The roof of a boat's sunshade rests on four clamps, and this is the lower half of one. Its datum is the axis of the crossbar, a 42 mm tube held in a rubber liner of 46 mm outside diameter, whose end lips hold the clamp between them, 52 mm apart. The base sits on the 42 mm top face of an upright, 34 mm below the datum and square to the upright; that face has a recess 26 mm wide and 10 mm deep, with an M10 thread below it. A matching cap closes over the bar, leaving a 1 mm gap centred on the datum so that it squeezes the rubber. The roof presses down with up to 600 N, or pulls up with up to 900 N. Canvas and hands brush past it in salt spray. 2000 a year.

Canvas and hands call for a round body, and the seat gives its size: a ball of 80 mm diameter, cut off 34 mm below its centre, ends in a 42.1 mm circle that runs into the 42 mm upright. Flats make it 52 mm wide along the bar.

A boss of 25.6 mm, 9 mm long, centres it in the recess. One M10 bolt goes down through the middle. Its head sits 33.5 mm below the datum, so it ends 0.5 mm under the liner's bore and the crossbar then hides it.

The cap's M6 threads are 58 mm apart. That leaves 3 mm of metal to the liner's bore at the split and about 3.5 mm to the outside at the bottom of the drilled holes.

Dome and boss are turned from 6061-T6; the flats, half bore and holes are milled. At 2000 a year a casting die would not pay. The base is tumbled, then anodised with its threads masked.

CAD program (FreeCAD, mm):

```python
"""Clamp base."""

import FreeCAD as App
import Part
from FreeCAD import Vector

M10 = dict(d=10, pitch=1.5, tap=10, core=8.5, clear=11, recess=17, floor=10, tapped=18.2, drilled=20.5)  # ISO 4762, depths
BALL_D, CLAMP_W, CLAMP_BORE, SPLIT = 80, 52, 46, 1
SEAT = 34  # from the ball's centre to the upright's top face
BOSS_D, BOSS_H = 25.6, 9
MOUNT_FLOOR = 33.5
CAP_PITCH = 58
M6 = dict(d=6, pitch=1, core=5, clear=6.6, recess=10.5, floor=12, tapped=15, drilled=18)  # ISO 4762, depths

DOWN = Vector(0, 0, -1)

slab = Part.makeBox(
    2 * BALL_D, CLAMP_W, SEAT - SPLIT / 2, Vector(-BALL_D, -CLAMP_W / 2, -SEAT)
)
boss = Part.makeCylinder(BOSS_D / 2, BOSS_H, Vector(0, 0, -SEAT), DOWN)
bore = Part.makeCylinder(CLAMP_BORE / 2, BALL_D, Vector(0, -BALL_D / 2, 0), Vector(0, 1, 0))

ball = Part.makeSphere(BALL_D / 2)
ball.rotate(Vector(0, 0, 0), Vector(0, 0, 1), 90)
base = ball.common(slab).fuse(boss).cut(bore)

holes = [
    Part.makeCylinder(M10["clear"] / 2, SEAT + BOSS_H + 1, Vector(0, 0, 0), DOWN),
    Part.makeCylinder(M10["recess"] / 2, MOUNT_FLOOR, Vector(0, 0, 0), DOWN),
]
for x in (-CAP_PITCH / 2, CAP_PITCH / 2):
    top = Vector(x, 0, -SPLIT / 2)
    holes.append(Part.makeCylinder(M6["core"] / 2, M6["drilled"], top, DOWN))
    holes.append(Part.makeCylinder(M6["d"] / 2, M6["tapped"], top, DOWN))
for hole in holes:
    base = base.cut(hole)

result = base
Part.show(result)
```
